Join a servo motor to a cycloidal reducer inside a robot's elbow, so that the motor's splined shaft runs true in the reducer's input. Heights are from the housing's seat, positive toward the reducer. The housing has a 134.12 mm bore, 25 mm deep, below the seat, which opens into the motor's wider room, and sixteen M6 threads on a 147 mm circle. The reducer's 159 mm flange has matching holes and must sit at +8; its 121.96 mm spigot reaches down to −12 and carries an O-ring. The motor's face belongs at −30: it is 100 mm square, with a 94.96 mm pilot 5 mm high and four holes for M8 screws on a 115 mm circle. The reducer's reaction, 1,030 N m at peak, passes through the part to the housing, and the motor adds 13 N m. Grease that leaks from the reducer must not reach the motor. Quantity: 400 a year.

Everything here depends on two bores sharing one axis. I turn the part from thick 6061-T6 tube and cut the 122 mm reducer bore and the 95 mm motor bore in one chucking.

A collar 159 mm across and 8 mm thick lies between housing and reducer, and the sixteen M6 screws clamp all three. At about 9 kN each, friction carries 16 × 9 × 0.12 × 0.0735 = 1.27 kN m, for 1.03 asked, so the collar needs no dowel. Below it, a 133.96 mm barrel centres the part in the housing.

The floor between the two bores is 17 mm thick and takes the motor's four M8 threads. They reach 57.5 + 4 = 61.5 mm from the axis and the reducer's bore only 61 mm, so a tap run through would cut 0.5 mm into that bore's wall. They are therefore blind from the motor's face, drilled 14.5 mm deep and threaded 12 mm, and the drill's point stops 0.5 mm short of the reducer's bore. The motor's own flange is 11 mm thick, so its screws may be 11 + 12 = 23 mm long at most, or they jam in the thread's end before they clamp. The reducer's bore ends at −13, which leaves its spigot 1 mm of air, so only the flange seats. Four 5 mm weep holes, 90° apart, go through the floor 56 mm from the axis. That is outside the motor's 50 mm half-width, so a leak drains past it. The elbow's axis is level and the part turns with the forearm, so two opposite holes would at some angles both stand beside the shaft, and a leak would rise to the shaft before it drained. Of four, one is always within 45° of the lowest point, and the grease stays 56 × cos 45° = 40 mm below the axis, where it can wet the edge of the motor's pilot but not get in along the 40 mm shaft.

The model, in FreeCAD:

```python
"""Elbow motor flange."""

import math
import FreeCAD as App
import Part
from FreeCAD import Vector

FIT = 0.04  # a spigot is turned this much under its nominal diameter
LEAD = 0.6  # lead-in chamfer
PITCH = {3: 0.5, 4: 0.7, 5: 0.8, 6: 1, 8: 1.25, 10: 1.5, 12: 1.75, 14: 2, 16: 2}
CLEAR = {3: 3.4, 4: 4.5, 5: 5.5, 6: 6.6, 8: 9, 10: 11, 12: 13.5, 14: 15.5, 16: 18}


def polar(r, angle):
    return r * math.cos(math.radians(angle)), r * math.sin(math.radians(angle))


def ring(circle, count, start=0):
    return [polar(circle / 2, start + 360 * k / count) for k in range(count)]


# motor
side, pilot, motor_circle, motor_screw = 100, 95, 115, 8

# drive
flange_d, body_d, circle, screw = 159, 122, 147, 6
seat, floor, bottom, barrel_d = 8, -13, -30, 134
CASE_BOLTS = 16


def rod(d, z0, z1, xy=(0, 0)):
    return Part.makeCylinder(d / 2, z1 - z0, Vector(*xy, z0))


def tap_drill(d):
    return round((d - PITCH[d]) * 20) / 20


def tapped(d, depth, z, xy):
    """The cutter of a blind tapped hole that goes up from z."""
    core = tap_drill(d)
    thread_end = z + depth
    run_out = thread_end + 2 * PITCH[d]
    tip = Part.makeCone(core / 2, 0, 0.6 * core / 2, Vector(*xy, run_out))
    return rod(d, z, thread_end, xy).multiFuse([rod(core, thread_end, run_out, xy), tip])


weep = side / 2 + 6
barrel = barrel_d - FIT

part = rod(barrel, bottom, 0).fuse(rod(flange_d, 0, seat)).removeSplitter()
part = part.cut(rod(pilot, bottom, floor)).cut(rod(body_d, floor, seat))

# lead-ins on all but the two inner corners
corners = [(barrel / 2, 0), (body_d / 2, floor)]
leads = [
    e for e in part.Edges
    if isinstance(e.Curve, Part.Circle)
    and not any(abs(e.Curve.Radius - r) < 0.001 and abs(e.Curve.Center.z - z) < 0.001 for r, z in corners)
]
part = part.makeChamfer(LEAD, leads)

# case bolts
holes = [rod(CLEAR[screw], 0, seat, xy) for xy in ring(circle, CASE_BOLTS)]
# motor screws, blind: a tap run through would cut into the wall of the reducer's bore
holes += [tapped(motor_screw, 1.5 * motor_screw, bottom, xy) for xy in ring(motor_circle, 4, 45)]
# weep holes: a leak of the reducer drains here, short of the motor; at any angle of the elbow one of the four lies low
holes += [rod(5, bottom, floor, xy) for xy in ring(2 * weep, 4)]

result = part.cut(holes)
Part.show(result)
```
